This plate takes the heat of a 500 W server processor and passes it to heat pipes and to fins soldered on top. The datum is the middle of the processor's lid.

- Lid: flat, 62 x 92 mm, the longer side along the air flow.
- Four sleeve nuts, 6 mm in diameter, pass through at 41.5 mm to each side and 33.5 mm to front and rear. Round each, an 11 mm spring presses on the plate with about 245 N.
- Four 6 mm heat pipes run lengthwise, 3.7 and 11 mm to each side of the middle. They enter at the front and end 58 mm behind the middle.
- The fins need a flat top, with the pipes no higher than it.
- Memory sockets stand 51 mm to one side and 53 mm to the other. Forward fins end 85 mm in front, and another heat sink begins 79 mm behind.
- Two a server, 4,000 a year.

Heat has to spread sideways from the lid into the pipes and fins, so the plate is copper. It is milled, because the lid needs a flat face and the pipes need round-bottomed grooves, and then nickel-plated.

At 95 x 124 mm it stays 3.5 mm or more clear of the memory and gives the fins a long footing. The thickness follows from the pipes. Each groove is 6.1 mm wide and deep, so a pipe lies 0.05 mm below the top and the fins can be soldered flat across it. In 8.5 mm of copper that leaves a 2.4 mm floor between pipe and lid. The webs between grooves are 1.2 mm or slightly more.

The nut holes are 6.5 mm, which lets the plate settle squarely on the lid. The springs press 10.5 mm outside the lid's edge. The plate has its full thickness there, but the bending runs on over the lid and is worst at the grooves. With the lid pressed evenly, the two springs of one side give 2 x 245 N x (41.5 - 15.5) mm, or about 12,700 N·mm. On a 2.4 mm floor 124 mm long that is about 107 MPa, without counting the soldered pipes. Half-hard copper yields at about 200 MPa and bears it; annealed copper yields at about 70 MPa and may not, so the plate must be milled from half-hard stock.

CAD program (CadQuery, mm):

```python
"""Sink base."""

import cadquery as cq

SINK_SIZE, SINK_T, SINK_CORNER, SINK_HOLE = (95, 124), 8.5, 2, 6.5
SINK_NUTS = [(x, y) for x in (-41.5, 41.5) for y in (-33.5, 33.5)]
PIPE_SEAT = 6.1
PIPES = [(11, -92, 18), (3.7, -107, 25)]  # x of the groove; the other two values shape the pipe in front of the plate and aren't used here

base = (
    cq.Workplane("XY")
    .box(*SINK_SIZE, SINK_T, centered=(True, True, False))
    .edges("|Z")
    .fillet(SINK_CORNER)
    .faces(">Z")
    .workplane()
    .pushPoints(SINK_NUTS)
    .hole(SINK_HOLE)
)
grooves = (
    cq.Workplane("XZ")
    .pushPoints([(side * x, SINK_T) for x, _, _ in PIPES for side in (-1, 1)])
    .slot2D(2 * PIPE_SEAT, PIPE_SEAT, 90)
    .extrude(SINK_SIZE[1], both=True)
)

result = base.cut(grooves)
```
